A ball-shaped drone camera tilts between the two arms of a sheet-metal yoke. This cover closes the outside of one arm; both arms take the same part.

Datum: the ball's centre; x outward along the tilt axis, y rearward, z up, mm.

- Camera's flat side: x = 16, turning past the cover.
- Yoke arm: outer face x = 21, a round pad 22 across on the axis and a strip 12 high running rearward. From y = 20 the strip turns inward at 45° and enters a collar, 16 high, whose side stands at x = 16.45 from y = 24.8 to 32.4.
- On the pad: wires or a weight 18 across, up to x = 24.2.
- Fixing hole in the yoke at y = 14, z = 0, for a 1.6 mm screw.
- It must also stop the camera, just past 40° up and 125° down. A lug on the camera, x = 15.4 to 18.4, sweeps at 12.5 to 14.5 above the axis, from y = -5 to 0 when level. Motor torque up to 0.04 N m. Nor may a hand that turns the camera wind up its wires: reckon with 10 N at the ball's edge, 27 from the axis.
- When the yoke rolls 43°, a ceiling 29 above the centre must stay clear.
- No paint; 200,000 a year.

The part is a skin with a small stop load: the motor's 0.04 N m at 13.5 mm is 3 N, and the hand's 10 N x 27 mm = 0.27 N m is 20 N. Black PC-ABS, moulded with a 1.2 mm wall, needs no paint.

Its rim stands at x = 16.6, a running gap of 0.6 mm to the camera. From there it follows a sphere of 25.8 mm radius, so it clears the ceiling by about 3 mm at full roll. A round cap on the axis reaches x = 27 and makes room for the weight or wires. A band, 16 mm high to match the collar, covers the strip and ends in a 45° cut.

Four ribs inside surround the yoke's pad and centre the cover. Two of them reach down to the rim, at 43° and 243° round the axis, and meet the lug a few degrees past each end of its travel. The lug presses about 3 mm from the skin on a rib 5.3 mm wide and 1.2 mm thick: the hand's 20 N bends it with about 47 MPa. PC-ABS yields at 50 to 55 MPa, so the rib holds, with little to spare.

One screw is enough: the pad centres the cover, and at 14 mm from the axis the screw holds the motor's 0.04 N m with 3 N and the hand's 0.27 N m with 19 N, which is little for 1.6 mm steel. Its boss stands on the yoke, and the head sits in a well with 1.2 mm under it.

The part in build123d (millimetres):

```python
"""Cheek."""

import math
from build123d import *

SMALL_CLEAR_D = 1.8
SMALL_WELL_D = 3.5
BALL_HALF = 16
SKIN = 1.2
RUN_GAP = 0.6
SHEET = 1.6
YOKE_BACK = 27.6
YOKE_SIDE = 19.4
YOKE_PAD_D = 22
COLLAR_FLOOR = 2
ROLL_ROTOR_Y = YOKE_BACK + SHEET + COLLAR_FLOOR
CHEEK_R, CHEEK_CAP_D, CHEEK_OUT, BAND_HIGH = 25.8, 21, 27, 16
CHEEK_RIM_R, CHEEK_BEVEL = 17.7, 1.3
CHEEK_SCREW_Y = 14
PITCH_STOPS = (43, 243)
CUT = Mode.SUBTRACT


def tan(degrees):
    return math.tan(math.radians(degrees))


SIDEWAYS = Plane.YZ


class Turned(BasePartObject):
    """A body turned about z from (radius, z) corners; a third number rounds its corner."""

    def __init__(self, *corners, mode=Mode.ADD):
        outline = Face(Wire.make_polygon([(r, 0, z) for r, z, *_ in corners]))
        for r, z, blend in (corner for corner in corners if any(corner[2:])):
            outline = outline.fillet_2d(blend, outline.vertices().sort_by_distance((r, 0, z))[:1])
        super().__init__(Solid.revolve(outline, 360, Axis.Z), mode=mode)


class Peg(Turned):
    """A boss or a core pin: d across at the level `root`, and drafted toward the level `tip`."""

    def __init__(self, d, root, tip, draft=0.0, corner=0.0, mode=Mode.ADD):
        super().__init__((0, root), (d / 2, root), (d / 2 - abs(tip - root) * tan(draft), tip, corner), (0, tip), mode=mode)


class Pad(BasePartObject):
    """A rib, block or pocket: wide by long at the level `root`, and drafted toward the level `tip`."""

    def __init__(self, wide, long, root, tip, draft=0.0, corner=0.0, mode=Mode.ADD):
        with BuildPart() as pad:
            with BuildSketch(Plane((0, 0, root), (1, 0, 0), (0, 0, tip - root))):
                RectangleRounded(wide, long, corner) if corner else Rectangle(wide, long)
            extrude(amount=abs(tip - root), taper=draft)
        super().__init__(pad.part, mode=mode)


def around(radius, angles):
    return [Rot(0, 0, angle) * Pos(radius, 0) for angle in angles]


CHEEK_FOOT = BALL_HALF + RUN_GAP
CHEEK_EDGE_R = math.sqrt(CHEEK_R ** 2 - (CHEEK_FOOT + CHEEK_BEVEL) ** 2)
CHEEK_SEAT = YOKE_SIDE + SHEET + SKIN


def cheek(inset):
    bevel = math.degrees(math.atan2(CHEEK_EDGE_R - CHEEK_RIM_R, CHEEK_BEVEL))
    with BuildPart() as band:
        with Locations(SIDEWAYS), Locations((20, 0)):
            Pad(40, BAND_HIGH - 2 * inset, CHEEK_FOOT, CHEEK_OUT - 1.6 - inset, 3)
        split(bisect_by=Plane((CHEEK_FOOT, ROLL_ROTOR_Y + SKIN - inset * math.sqrt(2), 0), z_dir=(-1, -1, 0)))
        fillet(band.edges().filter_by(Axis.Z).group_by(Axis.X)[-1].sort_by(Axis.Y)[-1], 9 - inset)
        fillet(band.edges().filter_by(lambda e: e.center().X > CHEEK_FOOT + 1 and e.center().Y > 2 and abs(e.center().Z) > 3), 2 - inset)
    with BuildPart() as body:
        with Locations(SIDEWAYS):
            Peg(CHEEK_CAP_D + 0.3 - 2 * inset, CHEEK_FOOT, CHEEK_OUT - inset, 1)
            fillet(body.faces().sort_by(Axis.X)[-1].edges(), 1.4 - inset)
            Sphere(CHEEK_R - inset)
            Peg(2 * (CHEEK_RIM_R - inset), CHEEK_FOOT, CHEEK_OUT + 1, 1 if inset else -bevel, mode=Mode.INTERSECT)
        add(band.part)
    return body.part


with BuildPart() as ribs:  # they centre it on the yoke's pad, and two are the pitch stops
    for angles, foot in ((PITCH_STOPS, CHEEK_FOOT), ((sum(PITCH_STOPS) / 2, -PITCH_STOPS[0]), YOKE_SIDE)):
        with Locations(SIDEWAYS), Locations(*around(YOKE_PAD_D / 2 + 5.2, angles)):
            Pad(10, SKIN, foot, CHEEK_OUT, -0.6)
    add(cheek(SKIN / 2), mode=Mode.INTERSECT)
with BuildPart() as cover:
    add(cheek(0))
    add(cheek(SKIN), mode=CUT)
    add(ribs.part)
    with Locations(SIDEWAYS), Locations((CHEEK_SCREW_Y, 0)):
        Peg(5.6, CHEEK_OUT - 2, YOKE_SIDE + SHEET, 1)
        Peg(SMALL_WELL_D, CHEEK_OUT, CHEEK_SEAT, 1, mode=CUT)
        Peg(SMALL_CLEAR_D, CHEEK_OUT, YOKE_SIDE, mode=CUT)

result = cover.part
```
